We need four of these a year, to hold a gear motor to the plastic side frame of a tracked carrier and line it up with the driven hub. The datum is the frame's seat, which is also the plane of the gearbox's front face. The gearbox is 36 mm in diameter, with a 22 x 2.5 mm pilot and four M3 threads on a 28 mm circle. On the other side of the frame a housing with a 42 mm bore carries the hub's bearings. Their outer rings end 7.5 mm in front of the datum and must be kept in. The hub's 33.5 mm head turns up to 5.5 mm in front of it. The housing has four M3 threads on a 52 mm circle, reached through the frame, whose recess is 58.8 mm wide. The motor weighs 345 g, reacts up to 4.3 N m and loses about 11 W as heat, which the plastic should be spared.

Alignment and heat both ask for metal, so I turn it from 6061-T6 bar. Spigot, flange face and pilot bore are cut in one chucking and therefore share an axis.

The spigot is 41.88 mm in diameter and enters the housing's 42 mm bore, so motor and hub are centred on each other and not on the printed frame. It is 7.3 mm long. That leaves 0.2 mm to the bearings' outer rings: they can't wander, and the flange still seats on the frame. Behind a 3 mm web the spigot is bored to 38 mm, which clears the hub's head and the motor screws' heads.

The flange is 58 mm wide and 8 mm thick, with a 36.2 mm cup round the gearbox that also takes up heat. The pilot bore is 22.03 mm. Four screws on the 52 mm circle clamp the frame between mount and housing, at 4.3 N m / (4 x 26 mm) = 41 N each. Black anodising helps it radiate.

The part in build123d (millimetres):

```python
"""Motor mount. Its flange lies on the truss at z = 0 and the gearbox seats in the cup; the spigot enters the hub housing and shuts the outer rings in."""

from build123d import *

END_PLAY = 0.2
SLIM_BEARING = (30, 42, 7, 34, 33.5)  # 6806-2RS
SLIP = 0.2
GEAR_D = 36
PILOT_D = 22
MOTOR_CIRCLE = 28
MOUNT_D = 58
MOUNT_T = 8
RELIEF_D = 38
MOUNT_WEB = 3
MOUNT_CIRCLE = 52
MOTOR_DEPTH = 9
PILOT_PLAY = 0.03
MOUNT_PLAY = 0.12
HOUSING_L = 14
HOUSING_LIP = 1.5
EDGE = 0.4  # chamfer on turned pieces
RACE_DEPTH = HOUSING_LIP - HOUSING_L
RACE_END = RACE_DEPTH + 2 * SLIM_BEARING[2]
MOUNT_SPIGOT = MOTOR_DEPTH - RACE_END - END_PLAY
CLEAR = {3: 3.4, 4: 4.5, 5: 5.5}
UP, DOWN = (Align.CENTER, Align.CENTER, Align.MIN), (Align.CENTER, Align.CENTER, Align.MAX)

with BuildPart() as mount:
    Cylinder(MOUNT_D / 2, MOUNT_T, align=UP)
    Cylinder((SLIM_BEARING[1] - MOUNT_PLAY) / 2, MOUNT_SPIGOT, align=DOWN)
    Cylinder((GEAR_D + SLIP) / 2, MOUNT_T, align=UP, mode=Mode.SUBTRACT)
    chamfer(mount.edges().group_by(Axis.Z)[0] + mount.edges().group_by(Axis.Z)[-1], EDGE)
    with Locations((0, 0, -MOUNT_WEB)):
        Cylinder(RELIEF_D / 2, MOUNT_SPIGOT, align=DOWN, mode=Mode.SUBTRACT)
    Hole((PILOT_D + PILOT_PLAY) / 2)
    with PolarLocations(MOTOR_CIRCLE / 2, 4, 45):
        Hole(CLEAR[3] / 2)
    with PolarLocations(MOUNT_CIRCLE / 2, 4):
        Hole(CLEAR[3] / 2)

result = mount.part
```
